- Joins a hand lever outside a cart's lock to a crank plate inside; it turns 60 degrees.
- Datum: the front bearing's flange face; distances go inward.
- Bearings: bore 10 mm, 5 mm long; the rear one's flange face lies 33.5 in. The shaft must turn freely.
- Lever: glass-filled nylon, its back 0.5 mm outside the datum. It is 20 mm thick, and its front skin of 2.5 mm must stay closed. It is never taken off.
- Crank plate: steel, 5 mm thick, starting 34 in. It must turn with the shaft, be clamped endwise, and come off for service.
- Lever and plate locate the shaft endwise.
- Worst load: 150 N on the lever, 56 mm from the axis.
- Wiped with disinfectant; 2,000 a year.

The torque is 150 x 56 = 8.4 Nm. The shaft is turned from free-cutting steel 11SMnPb30 and zinc plated.

The journal is 9.9 mm in diameter, which leaves 0.1 mm in the bearings. In front it steps down to a knurled end, 8 mm across and 17.5 mm long, and the lever is moulded over it. That length leaves the lever's 2.5 mm skin whole. Shear in the knurled end is about 84 MPa.

At the rear, two milled flats, 7 mm across, drive the crank plate. They are 4.8 mm long, 0.2 mm less than the plate is thick, so an M4 screw and washer clamp the plate and not the shaft's end. The thread is 9 mm deep. This is the weakest section: taken as a 7 mm round with a 4 mm hole, it sees about 140 MPa, which the steel bears.

CAD program (CadQuery, mm):

```python
"""Shaft. Knurled for the lever below z = 0; two flats and an M4 thread for the cam, which is the crank plate.

z = 0 is the lever's back, 0.5 mm outside the brief's datum; z runs inward.
"""

import cadquery as cq

STEEL = 2
FRAME_Y = 240
LEVER_Y = -271
SHAFT_D, KNURL_D, KNURL_L, FLATS = 9.9, 8, 17.5, 7
THRUST_T = 1
CAM_T = 5
END_PLAY = 0.5
THREAD_L = 9
FLATS_L = CAM_T - 0.2  # so that the screw clamps the cam
CAM_Y = -FRAME_Y + STEEL + THRUST_T + END_PLAY
SHAFT_L = CAM_Y - LEVER_Y

flats = (
    cq.Workplane("XY", origin=(0, 0, SHAFT_L))
    .rarray(1, FLATS + SHAFT_D, 1, 2)
    .rect(SHAFT_D, SHAFT_D)
    .extrude(FLATS_L)
)

shaft = (
    cq.Workplane("XY")
    .circle(SHAFT_D / 2)
    .extrude(SHAFT_L + FLATS_L)
    .faces("<Z")
    .workplane()
    .circle(KNURL_D / 2)
    .extrude(KNURL_L)
    .cut(flats)
    .faces(">Z")
    .workplane(origin=(0, 0, 0))
    .hole(4, THREAD_L)
)

result = shaft
```
